Front bumper shell of a round 2.2 kg floor robot that drives at 0.28 m/s. Origin on the floor at the body's centre; y forward, z up.

- Moves 3.5 mm back and 2 mm sideways. A knock averages 25 N.
- Body ring behind it: radius 147, top at z 76. Sliding ledge: top at z 70, radius 154.2 at the front, 152 beside.
- Rear body's edges: at x ±160, y −2.5, slanting 29° forward and inward.
- Closing strip screwed on from below at z 19.2: seven 2.2 × 9.5 screws on radius 157.3 about y 1, every 25° from 15°.
- Infrared window 276 wide, welded in from inside. Its upper and lower edges close in by 0.6° toward the front: 14.1 high at the ends, 12.4 in the middle (z 52.05 to 64.45).
- Two springs, 6 outside and 5.2 inside: x ±40, z 42, front ends at y 151.5.
- Two switch levers: x ±86.3, z 42; what presses them rests at y 117.3.
- Stay within radius 165 and z 80. 100,000 a year.

This is a large visible skin that takes knocks and carries many small fittings, so I mould it in ABS, 2.2 mm thick. The outside has a 160 mm radius about a point 1 mm ahead of the body's centre, and leans in 1° for release.

At the top it turns inward in a band 10 mm wide. That leaves 4 mm to the body's ring at the front, and 0.5 mm when fully pressed.

The half ring is open to the rear, so one side core can form the inside from z 29.7 up and draw straight back. Below that the screw bosses would trap it, so the lower mould half forms the inside there and draws down. Most fittings therefore point back, the way the side core draws: six skids 1.3 mm thick that ride on the ledge, two spigots 3.8 mm across at the tip for the springs, two pips for the levers, and the window's opening. The seven screw bosses merge with the skin and have 1.7 mm pilots 9.2 mm deep. The ends follow the 29° slant and stay clear of the rear body at full travel.

A fitting that is too thick where it meets a visible skin shows outside as a sink mark. The usual limit is 60% of the skin's thickness, here 1.3 mm. Skids 1.8 mm thick would meet it at about 1.75 mm, 80%, so they are 1.3 mm. Round pips would be 3.1 mm across there, so they are flat ribs of 1.3 mm, still 2.6 mm wide at the tip; they lie level, which keeps them stiff when the bumper moves sideways. Round spigots would need solid pads 6.6 mm across, so each spigot and its seat are a cross, and the spring rests on its four arms. The cross has 0.9 mm ribs, which make 1.3 mm where they meet; ribs of 1.3 mm would make 1.8 mm. Pilots 8.5 mm deep would leave the screw bosses solid for their top 2 mm; 9.2 mm leaves 1.3 mm.

The part in build123d (millimetres):

```python
"""Bumper."""

import functools
import math
from build123d import *

SUB, CUT = Mode.SUBTRACT, Mode.INTERSECT
SKIN = 2.2
RIB, CROSS_RIB = 1.3, 0.9  # thickest on the visible skin without a sink mark: a single rib, and ribs that cross
DRAFT = 1
TALL_DRAFT = 0.6
TOP = 78
BUMPER_R, BUMPER_Y, BUMPER_BAND, BUMPER_TOP = 160, 1, 10, 77.5
SLANT = 29  # of the side gaps
BUMPER_END_Y = 6
LEDGE_TOP = 70
BUMP = 3.5  # travel
BUMPER_BOTTOM = 19.2
STRIP_SCREW_R, STRIP_SCREW_ANGLES = 157.3, (15, 40, 65, 90, 115, 140, 165)
SKIDS = [(45, 144.6, 9), (100, 114.3, 12), (138, 62.5, 17)]  # right-hand ones: x, inner end, length
WINDOW_X = 138
WINDOW_Z = (51, 65.5)
BUMP_Z = 42  # height of springs and switches
BUMP_SPRING_X = 40
BUMP_SPRING_Y = (131, 151.5)
BUMP_SPRING_D = 6
BUMP_SWITCH_X, BUMP_SWITCH_Y, PIP_D = 90, 108, 2.6
LEVER_HINGE = (-5.4, 5.3)
LEVER_T = 0.3
LEVER_LIFT = 17.5
LEVER_PRESS = 15.5
LEVER_REACH = 10.4  # from its hinge to where the bumper's pip meets it; there it switches after 1.4, and is pressed 2.9


def tan(degrees):
    return math.tan(math.radians(degrees))


def polar(r, degrees, about=(0, 0)):
    return about[0] + r * math.cos(math.radians(degrees)), about[1] + r * math.sin(math.radians(degrees))


def outline(points, r=0):
    """A polygon; a corner is rounded to r, or to its own third number."""
    with BuildSketch() as sketch:
        Polygon(*[p[:2] for p in points], align=None)
        for p in points:
            if radius := (p[2] if len(p) > 2 else r):
                fillet(sketch.vertices().sort_by_distance((p[0], p[1], 0))[0], radius)
    face = sketch.face()
    return face if face.normal_at().Z > 0 else -face


def rect(x0, x1, y0, y1, r=0):
    with BuildSketch() as sketch:
        with Locations(((x0 + x1) / 2, (y0 + y1) / 2)):
            RectangleRounded(abs(x1 - x0), abs(y1 - y0), r) if r else Rectangle(abs(x1 - x0), abs(y1 - y0))
    return sketch.face()


def prism(face, z0, z1, draft=DRAFT):
    """The face at z0, drawn to z1 and narrowing on the way; up to 3 mm it needs no draft."""
    face = (face if (face.normal_at().Z > 0) == (z1 > z0) else -face).moved(Pos(0, 0, z0))
    if not draft or abs(z1 - z0) <= 3:
        return Solid.extrude(face, (0, 0, z1 - z0))
    return Solid.extrude_taper(face, Vector(0, 0, z1 - z0), draft)


def block(x0, x1, y0, y1, z0, z1, r=0, draft=DRAFT):
    return prism(rect(x0, x1, y0, y1, r), z0, z1, draft)


def post(x, y, d, z0, z1, draft=DRAFT):
    """A round post or pocket, d across at its tip z1 and wider at its root z0."""
    base, length = Plane((x, y, z0), x_dir=(1, 0, 0), z_dir=(0, 0, 1 if z1 > z0 else -1)), abs(z1 - z0)
    if not draft or length <= 3:
        return Solid.make_cylinder(d / 2, length, base)
    return Solid.make_cone(d / 2 + length * tan(draft), d / 2, length, base)


def bore(x, y, d, z0, z1):
    return post(x, y, d, z0, z1, 0)


def turned(profile, x=0, y=0, seam=-90):
    """A profile of (radius, height) turned about an upright axis."""
    return Solid.revolve(Plane.XZ * outline(profile), 360, Axis.Z).moved(Pos(x, y) * Rot(0, 0, seam))


def lever_face(reach, angle):
    """How far a microswitch's lever stands from the line of its screw holes, at this reach along that line."""
    return LEVER_HINGE[1] + reach * tan(angle) + LEVER_T / 2


def both(*solids):
    """The solids, and their mirror images on the left."""
    return [*solids, *(s.mirror(Plane.YZ) for s in solids)]


ALONG_Y = Plane.XZ.location  # a sketch in (x, z), drawn toward -y


def behind(edge_y):
    """The plan behind the slanted side gaps, whose edge passes edge_y at the outside."""
    outer, inner = edge_y - 15 * tan(SLANT), edge_y + 25 * tan(SLANT)
    return outline([(BUMPER_R + 15, outer), (BUMPER_R - 25, inner), (25 - BUMPER_R, inner), (-BUMPER_R - 15, outer), (-BUMPER_R - 15, -200), (BUMPER_R + 15, -200)])


def bumper_radius(z):
    return BUMPER_R - 0.9 * (z - BUMPER_BOTTOM) / (71 - BUMPER_BOTTOM)


def window_prism(grow):
    return ALONG_Y * prism(rect(-WINDOW_X - grow, WINDOW_X + grow, WINDOW_Z[0] - grow, WINDOW_Z[1] + grow, 4 + grow), -60, -BUMPER_R - 5, TALL_DRAFT)


STRIP_SCREWS = [polar(STRIP_SCREW_R, a, (0, BUMPER_Y)) for a in STRIP_SCREW_ANGLES]
BUMPER_BOSS_TOP = BUMPER_BOTTOM + 10.5
PIP_X = BUMP_SWITCH_X - LEVER_HINGE[0] - LEVER_REACH + PIP_D / 2
PIP_Y = BUMP_SWITCH_Y + lever_face(LEVER_REACH, LEVER_LIFT - LEVER_PRESS) + BUMP


def spring_spigot():
    """The right-hand spring's seat and spigot, round outside but cut down to a cross of ribs."""
    x, z, seat = BUMP_SPRING_X, BUMP_Z, -BUMP_SPRING_Y[1]
    rounds = [post(x, z, BUMP_SPRING_D + 0.6, seat - 4, seat), post(x, z, 3.8, seat, seat + 6)]
    ribs = [block(x - u, x + u, z - v, z + v, seat - 4, seat + 6, draft=TALL_DRAFT) for u, v in ((4, CROSS_RIB / 2), (CROSS_RIB / 2, 4))]
    return [ALONG_Y * (part & rib) for part in rounds for rib in ribs]


@functools.cache
def make_bumper():
    inner = BUMPER_R - BUMPER_BAND
    with BuildPart() as bumper:
        with BuildSketch(Plane.XZ.offset(-BUMPER_Y)):
            add(outline([(BUMPER_R - SKIN, BUMPER_BOTTOM), (BUMPER_R, BUMPER_BOTTOM), (bumper_radius(71), 71, 4), (154.2, BUMPER_TOP, 3), (inner, BUMPER_TOP, 0.8),
                         (inner, BUMPER_TOP - 1.8), (153.3, 75, 1.5), (bumper_radius(70) - SKIN, 70.2, 2)]))
        revolve(axis=Axis((0, BUMPER_Y, 0), (0, 0, 1)), revolution_arc=180)
        add(prism(behind(BUMPER_END_Y + 0.6), TOP + 1, BUMPER_BOTTOM - 1, TALL_DRAFT), mode=SUB)
        with BuildPart() as fittings:
            add([post(x, y, 4.5, BUMPER_BOSS_TOP, BUMPER_BOTTOM) for x, y in STRIP_SCREWS])
            add(both(*[ALONG_Y * block(x - RIB / 2, x + RIB / 2, LEDGE_TOP + 0.05, 76.5, -y - length, -y, draft=TALL_DRAFT) for x, y, length in SKIDS]))  # skids on the ledge
            add(both(*spring_spigot()))
            add(both(ALONG_Y * (post(PIP_X, BUMP_Z, PIP_D, -138, -PIP_Y) & block(PIP_X - 3, PIP_X + 3, BUMP_Z - RIB / 2, BUMP_Z + RIB / 2, -138, -PIP_Y, draft=TALL_DRAFT))))  # flat pips for the switches
            add(turned([(0, 0), (bumper_radius(0) - 1, 0), (bumper_radius(70) - 1, 70.4), (153.6, 76.4), (0, 76.4)], 0, BUMPER_Y), mode=CUT)
        add(window_prism(0.1), mode=SUB)
        add([bore(x, y, 1.7, BUMPER_BOTTOM, BUMPER_BOSS_TOP - RIB) for x, y in STRIP_SCREWS], mode=SUB)
    return bumper.part


result = make_bumper()
```
